Body of a 5 kg floating field robot, 50 a year. It floats 37 mm deep in muddy water and sun. Datum: keel, middle of the plan; x aft, y to starboard.

- Lid 400 × 276, corners R10, from height 142. Its rebate, 387.4 × 263.4 × 8.8, holds a 4 mm sponge, to be squeezed to 2.8.
- End floats, full width, bonded on: bow 120 high, stern 63.
- Drive base 74 × 246 at x 22, underside at 28.
- Battery tray 82 × 194 at x 145, underside at 39.
- Controller box 82 × 108 at (−135, −30), underside at 35. Charger 64 × 40 at (−135, 68), underside at 39.
- Sides: 25 mm shaft sleeves at x 22, height 74, in 1 mm of sealant; 7.8 mm lid-cord pegs at x ±97, height 132.
- Keel: 16 mm heat studs with flush 32 × 1.5 flanges at (46, −38) and (−2, 38).
- Stern: 29.6 mm tube at height 120; 6.8 mm fuse stem at y −90, height 132.
- Leaked water must collect clear of the electrics.

The hull must float, stay light and need no tool at 50 a year, so it is routed from a block of closed-cell polystyrene, from below and then from above. The side and end holes are drilled afterwards. Sunlight yellows bare polystyrene and turns its surface to dust, so the outside gets two coats of white water-based acrylic pool paint, about 0.1 mm and 40 g in all. Solvents would dissolve the foam, and wall paint softens and blisters under water. The holes and the faces to be bonded stay bare, as do the rim and its tongue, which the lid shades and might stick to.

Walls and the thinnest floor are 12 mm. The room inside is 376 × 252, with steps at 39 for the battery and controller and a bay at 30 between them. Shallow seats, 1 mm larger than the drive base and the controller box, locate both. Wells down to 12 mm above the keel lighten the floor between and under the fittings, and leaked water gathers there.

A tongue 6 wide and 6 high stands on the rim. At 388 × 264 it is 0.3 mm a side larger than the lid's rebate, so the lid is a push fit.

The bilges are rounded to R10. The upright corners are also R10, but stay square to 120 at the bow and 63 at the stern, so that the floats bond on a full face. The sleeve holes are 27 mm, which leaves the 1 mm for sealant.

The model, in build123d:

```python
"""Hull, of polystyrene foam. Two coats of water-based acrylic pool paint, not modelled, keep the sun off its outside."""

from build123d import *

KEEL_Z = 66  # the keel's height above the mud, from which all names in _Z count; the model itself starts at the keel, 37 under water
BEAM, CABIN_L, CABIN_R = 276, 400, 10
BOW_H = 120
PLATFORM_H = 63
BILGE_R = 10
SEAM_H, SEAM_CHAMFER = 142, 1
WALL = 12
ROOM_R, FLOOR_H, STEP_H, BAY_FROM, BAY_TO, SEAT_SINK = 12, 30, 39, -84, 102, 2  # the room: a drive bay with a step at each end
TONGUE_W = 6
TONGUE_H = 6
SUMPS = [(-54, 0, 60, 218), (86, 0, 32, 218), (145, 0, 56, 140), (-135, -30, 62, 88), (-135, 72, 40, 74)]  # x, y, length and width of the wells that lighten the floor and collect leaked water
SIDE_WELLS = [(145, -111, 78, 25), (145, 111, 78, 25), (-135, -106, 94, 32), (-135, 108, 94, 28)]  # beside the walls, only as deep as the bay
ROOM_L, ROOM_W = CABIN_L - 2 * WALL, BEAM - 2 * WALL
PEG_X = 97
PEG_Z = 198
PEG_D = 8
SHAFT_X, SHAFT_Z = 22, 140
BLOCK_T = 12
OUTER_BLOCK_T = 8
FOOT_SCREW_X = 24
INNER_BLOCK = 34
OUTER_BLOCK = 108
WEB_T = 4
BASE_L = 74
BASE_W = 246
BASE_WINDOW = 42
BASE_WINDOW_PITCH = 77
STUD_D = 16
STUD_FLANGE_D = 32
STUD_FLANGE_T = 1.5
MOTOR_FOOT_SCREWS = [(-FOOT_SCREW_X, BLOCK_T / 2), (FOOT_SCREW_X, (BLOCK_T - WEB_T) / 2)]
OUTER_FOOT_SCREWS = [(-FOOT_SCREW_X, OUTER_BLOCK_T / 2), (FOOT_SCREW_X, OUTER_BLOCK_T / 2)]
FOOT_SCREWS = [(x, INNER_BLOCK + z) for x, z in MOTOR_FOOT_SCREWS] + [(x, OUTER_BLOCK + z) for x, z in OUTER_FOOT_SCREWS]
NUTS, STUDS = ([(s * x, -s * z) for s in (1, -1) for x, z in screws] for screws in (FOOT_SCREWS[:1] + FOOT_SCREWS[2:], FOOT_SCREWS[1:2]))  # on the base
SLEEVE_HOLE = 27
BOND = 0.2  # glue line on a diameter
BUTTON_Z = 186
DUCT_Z = BUTTON_Z
DUCT_D = 30
LEAD_HOLE = 7
FUSE_Y = -90
FUSE_STEM_Z = 198
BOX_X = -135
BOX_Y = -30
BOX_L = 82
BOX_W = 108
BOX_R = 10
BOX_SINK = 4
UP = (Align.CENTER, Align.CENTER, Align.MIN)


def midship_section():
    with BuildSketch(Plane.YZ) as section:
        RectangleRounded(BEAM, 2 * SEAM_H, BILGE_R, align=(Align.CENTER, Align.MIN))
    return section.sketch


def hull_pockets():
    """Centre, length, width, corner radius and floor height of the room and of what is sunk into it."""
    return [(0, 0, ROOM_L, ROOM_W, ROOM_R, STEP_H), ((BAY_FROM + BAY_TO) / 2, 0, BAY_TO - BAY_FROM, ROOM_W, ROOM_R, FLOOR_H),
            (SHAFT_X, 0, BASE_L + 1, BASE_W + 1, ROOM_R + 0.5, FLOOR_H - SEAT_SINK), (BOX_X, BOX_Y, BOX_L + 1, BOX_W + 1, BOX_R + 0.5, STEP_H - BOX_SINK),
            *[(*well, ROOM_R, FLOOR_H) for well in SIDE_WELLS], *[(*sump, ROOM_R, WALL) for sump in SUMPS],
            *[(SHAFT_X, k * BASE_WINDOW_PITCH, BASE_WINDOW, BASE_WINDOW, ROOM_R, WALL) for k in (-1, 0, 1)]]


def hull_holes():
    """Mouth, direction and diameter of the holes for the wall sleeves, cord pegs, post duct and fuse holder."""
    sides = [((x, s * BEAM / 2, z - KEEL_Z), (0, -s, 0), d) for s in (-1, 1) for x, z, d in ((SHAFT_X, SHAFT_Z, SLEEVE_HOLE), (-PEG_X, PEG_Z, PEG_D), (PEG_X, PEG_Z, PEG_D))]
    return sides + [((CABIN_L / 2, y, z - KEEL_Z), (-1, 0, 0), d) for y, z, d in ((0, DUCT_Z, DUCT_D), (FUSE_Y, FUSE_STEM_Z, LEAD_HOLE))]


with BuildPart() as hull:
    with BuildSketch():
        RectangleRounded(CABIN_L, BEAM, CABIN_R)
    extrude(amount=SEAM_H)
    chamfer(hull.edges().group_by(Axis.Z)[-1], SEAM_CHAMFER)
    Box(CABIN_L, BEAM, PLATFORM_H, align=UP)
    Box(CABIN_L / 2, BEAM, BOW_H, align=(Align.MAX, Align.CENTER, Align.MIN))
    extrude(midship_section(), amount=CABIN_L, both=True, mode=Mode.INTERSECT)
    with BuildSketch(Plane.XY.offset(SEAM_H)):
        RectangleRounded(ROOM_L + 2 * TONGUE_W, ROOM_W + 2 * TONGUE_W, ROOM_R + TONGUE_W)
    extrude(amount=TONGUE_H)
    chamfer(hull.edges().group_by(Axis.Z)[-1], SEAM_CHAMFER)
    for x, y, length, width, radius, floor in hull_pockets():
        with BuildSketch(Plane.XY.offset(floor)), Locations((x, y)):
            RectangleRounded(length, width, radius)
        extrude(amount=SEAM_H, mode=Mode.SUBTRACT)
    for at, along, d in hull_holes():
        with Locations(Plane(at, z_dir=along)):
            Cylinder(d / 2, WALL, align=UP, mode=Mode.SUBTRACT)
    with Locations(*[Location((SHAFT_X + x, y, 0), (180, 0, 0)) for x, y in STUDS]):
        CounterBoreHole((STUD_D + BOND) / 2, (STUD_FLANGE_D + BOND) / 2, STUD_FLANGE_T, FLOOR_H)

result = hull.part
```
